Carries two small cameras on a pan axis inside a dry, clear sphere on an underwater crawler. The datum is the sphere's centre, where the pan and tilt axes cross; x left, y back, z up, in mm.

- Pan servo: its horn faces down at z = 32, with M2 threads at y = ±6.5.
- Tilt servo: its axis lies on x. The case is 12 mm wide (y) and 23 mm high, centred at z = 5.5. It reaches outward past its fixing tabs, whose outer faces lie at x = 34. M2 threads at z = 19.5 and −8.5. Its 3 mm lead leaves the rear of the case at x = 44, z = 8.
- The tilting camera sweeps a radius of 27 mm.
- Driving camera: looks forward, 22° up. Its back, 20 mm wide and 14 mm high, lies 54 mm from the datum on that line, with M2 threads 6 mm to each side.
- Room: inside a radius of 81 mm, but 68 mm within the dome's ring, from z = 0 to −16, and before the bridge at the rear that carries the pan servo.
- Load: under 100 g, turned at 0.1 N m.
- 12 a year.

Two seats at odd angles must hang from one small horn. For twelve light pieces a year, printing in PA12 powder makes them in one piece without tools or supports.

The top is a 3 mm plate from z = 29 to 32, which clears the tilting camera's sweep by 2 mm. Two 2.4 mm holes take the horn's screws, whose heads hang 2 mm under the plate and clear the sweep by only 0.4 mm, so they must be no taller. At the left an arm drops to z = −14, with its inner face at x = 34 against the servo's tabs. The servo's case passes through a window of 12.6 × 23.6 mm, 0.6 mm larger than the case. The arm is 20 mm wide, so 3.7 mm remains at each side of the window. The servo is fitted with its lead on: the 3 mm lead must pass through beside the case, where the window alone leaves a gap of at most 0.6 mm. So the strip behind the window has a slot 4 mm high, centred at z = 8 and open to the arm's rear edge. The servo, screwed on above and below, bridges the cut.

In front, a beak slopes down from the plate and holds the driving camera. Its face stands square to the line of view, 54 mm out, so the camera needs no wedge. The walls are 3 mm throughout, ample for under 100 g.

CAD program (CadQuery, mm):

```python
"""Camera yoke. Hangs from the pan servo's horn and holds the tilt servo and, on its beak, the driving camera; its origin is where the two axes meet."""

import math
import cadquery as cq

SIDES = (1, -1)  # left, right
CLEAR = {2: 2.4, 3: 3.4, 4: 4.5, 5: 5.5, 6: 6.6, 8: 9, 10: 11}
DRIVING_BODY, DRIVING_SCREW_X, DRIVING_R, DRIVING_RISE = (20, 10, 14), 6, 54, 22
SERVO = (23, 12, 24)
SERVO_X = -5.5
SERVO_TAB = 2
SERVO_SCREWS = (-19.5, 8.5)
HORN_SCREW = 6.5
YOKE_TOP, YOKE_W, TILT_X, PRINT_WALL = 32, 20, 32, 3
LEAD_Z, LEAD_SLOT = 8, 4  # the tilt servo's lead, 3 thick, passes through the arm with the case


def edge_at(x, y, z):
    """Selects the edge whose middle is at a point."""
    return cq.selectors.NearestToPointSelector((x, y, z))


top, under, arm, rise = YOKE_TOP, YOKE_TOP - PRINT_WALL, TILT_X + SERVO_TAB, math.radians(DRIVING_RISE)
tip = DRIVING_R * math.sin(rise) - DRIVING_BODY[2] / 2 * math.cos(rise)
face, back = ([(z * math.tan(rise) - radius / math.cos(rise), z) for z in (tip, end)] for radius, end in ((DRIVING_R, top), (DRIVING_R - PRINT_WALL, under)))

bracket = (
    cq.Workplane("XZ")
    .polyline([(-YOKE_W / 2, top), (-YOKE_W / 2, under), (arm, under), (arm, -14), (arm + PRINT_WALL, -14), (arm + PRINT_WALL, top)])
    .close()
    .extrude(YOKE_W / 2, both=True)
    .edges(edge_at(arm, 0, under)).fillet(2)
    .edges(edge_at(arm + PRINT_WALL, 0, top)).fillet(4)
)
beak = (
    cq.Workplane("YZ")
    .polyline([(0, top), face[1], face[0], back[0], back[1], (0, under)])
    .close()
    .extrude(YOKE_W / 2, both=True)
    .edges(edge_at(0, *face[1])).fillet(2)
    .edges(edge_at(0, *back[1])).fillet(2)
)

window = cq.Workplane("XY", origin=(arm, 0, -SERVO_X)).box(4 * PRINT_WALL, SERVO[1] + 0.6, SERVO[0] + 0.6)
# from the window out through the arm's rear edge
lead = cq.Workplane("XY", origin=(arm, 0, LEAD_Z)).box(4 * PRINT_WALL, YOKE_W, LEAD_SLOT, centered=(True, False, True))
driving_screws = (
    cq.Workplane("XZ", origin=(0, PRINT_WALL - DRIVING_R, 0))
    .pushPoints([(s * DRIVING_SCREW_X, 0) for s in SIDES])
    .circle(CLEAR[2] / 2)
    .extrude(1.5 * PRINT_WALL, both=True)
    .rotate((0, 0, 0), (1, 0, 0), -DRIVING_RISE)
)

result = (
    bracket.union(beak)
    .cut(window)
    .cut(lead)
    .copyWorkplane(cq.Workplane("YZ", origin=(arm + PRINT_WALL, 0, 0)))
    .pushPoints([(0, -x) for x in SERVO_SCREWS])
    .hole(CLEAR[2], PRINT_WALL)
    .copyWorkplane(cq.Workplane("XY", origin=(0, 0, top)))
    .pushPoints([(0, s * HORN_SCREW) for s in SIDES])
    .hole(CLEAR[2], PRINT_WALL)
    .cut(driving_screws)
)
```
